A ball screw lifts cameras inside a robot's mast. Its lower bearings carry all the axial load. You design the part that steadies the upper end. Datum: the screw's axis, at the level of the spine's top.

- Bearing: 6000 (26 mm outside, 8 mm wide), pressed on the screw, 3 to 11 mm above the datum. It goes in from above.
- Spine: aluminium extrusion, 40 mm wide, from 51 to 131 mm behind the axis. Two M8 threads in its end, 71 and 111 mm behind.
- A flat cover sheet lies on your part, and the same two screws hold both.
- The mast's back wall is 131 mm behind the axis.
- Steel screw, 963 mm between bearings, beside an aluminium spine; temperature may change by 30 K.
- Load: about 50 N sideways.
- 50 a year.

The bearing must hold the screw sideways but leave it free endways. Aluminium grows more than steel: 11 × 10⁻⁶ × 963 mm × 30 K is 0.3 mm. The seat is therefore 10 mm deep for an 8 mm bearing, which leaves 1 mm above and below.

That also sets the thickness. A 2 mm floor under the seat, with a 22 mm hole for the screw, makes 12 mm in all, and the cover sheet closes the top. A 0.5 mm chamfer leads the bearing in.

The plate is 50 mm wide, so 12 mm of metal stands round the seat. It runs from 25 mm ahead of the axis to 129 mm behind, 2 mm short of the back wall. The two 9 mm holes give the M8 screws half a millimetre each way to line the bearing up with the screw.

A bearing seat needs milling. 6061-T6 cuts cleanly and can stay bare.

CAD program (CadQuery, mm):

```python
"""Top plate. The origin is on the ball screw's axis; the bearing floats 1 mm each way in its seat."""

import cadquery as cq

CLEAR = {3: 3.4, 4: 4.5, 5: 5.5, 6: 6.6, 8: 9.0, 10: 11.0}  # ISO 273 medium
SHEET = 2
LEAD_IN = 0.5  # chamfer at the mouth of each seat
MAST_D = 220
TOP_PLATE_T = 12
SPINE = (40, 80)
SPINE_Y = MAST_D - SHEET - SPINE[1] / 2
SPINE_FACE = SPINE_Y - SPINE[1] / 2
CORE_YS = (SPINE_Y - SPINE[0] / 2, SPINE_Y + SPINE[0] / 2)
GUIDE_BLOCK = (47, 24, 60)
CARRIAGE = (60, 54, 70)
SCREW_Y = SPINE_FACE - GUIDE_BLOCK[1] - CARRIAGE[1] / 2
TOP_BEARING = (10, 26, 8)

front, back = -25, MAST_D - 2 * SHEET - SCREW_Y
plate = (
    cq.Workplane("XY", origin=(0, (front + back) / 2, 0))
    .box(50, back - front, TOP_PLATE_T, centered=(True, True, False))
    .edges("|Z")
    .fillet(8)
    .faces(">Z")
    .workplane(origin=(0, 0, TOP_PLATE_T))
    .cboreHole(2 * 11, TOP_BEARING[1], TOP_BEARING[2] + 2)
    .faces(">Z")
    .edges(cq.selectors.RadiusNthSelector(-1))
    .chamfer(LEAD_IN)
    .faces(">Z")
    .workplane(origin=(0, 0, TOP_PLATE_T))
    .pushPoints([(0, y - SCREW_Y) for y in CORE_YS])
    .hole(CLEAR[8])
)

result = plate
```
